The end panel of a cart comes off for service, and no screw may show on its face. This part sits behind the panel at each side and takes screws that come in sideways through the chassis' side plate. Datum: the panel's inner face (y 0, inward), its lower edge (z 0).
- Screws: two M8 x 25 at y 12.7, z 62 and 145, through a 9.5 mm side plate.
- A gap of 3 mm to the side plate is filled with shims.
- Another block begins at y 27.
- A floor lip reaches up to z 30; a moving sheet comes down to z 158.
- Pull on the panel: 1.2 kN at each side.
- 400 a year.

It is a nut that can't turn or get lost: a piece of flat S235 bar, 25.4 x 12.7 mm, sawn 103 mm long, drilled and tapped twice, then welded to the panel's back.

The bar's 25.4 mm just fits the 27 mm of depth and puts the screws on its middle line. Its 12.7 mm thickness gives M8 1.6 diameters of thread. The stack is 9.5 + 3 + 12.7 = 25.2 mm, so a 25 mm screw fills the thread without sticking out behind.

One long bar, with 10 mm beyond each hole, keeps both threads in line and leaves room for welds at its ends and inner side. A jig holds it by its tapped holes meanwhile. It ends 3 mm under the moving sheet. The side facing the shims stays free of weld, so they lie flat.

The part in CadQuery (millimetres):

```python
"""Panel lug. A jig holds it by its holes while it is welded, on its inner side and its ends.

Drawn lying on the side that faces the shims, which is z 0 here; x runs up the panel and y along the panel's depth.
The origin lies at the brief's y 12.7, z 103.5.
"""

import cadquery as cq

LUG_T, LUG_DEEP, LUG_END, LUG_ZS = 12.7, 25.4, 10, (62, 145)
LUG_Z = sum(LUG_ZS) / 2
LUG_L = LUG_ZS[1] - LUG_ZS[0] + 2 * LUG_END

result = (
    cq.Workplane("XY")
    .box(LUG_L, LUG_DEEP, LUG_T, centered=(True, True, False))
    .faces(">Z")
    .workplane(origin=(0, 0, 0))
    .pushPoints([(z - LUG_Z, 0) for z in LUG_ZS])
    .hole(8)
)
```
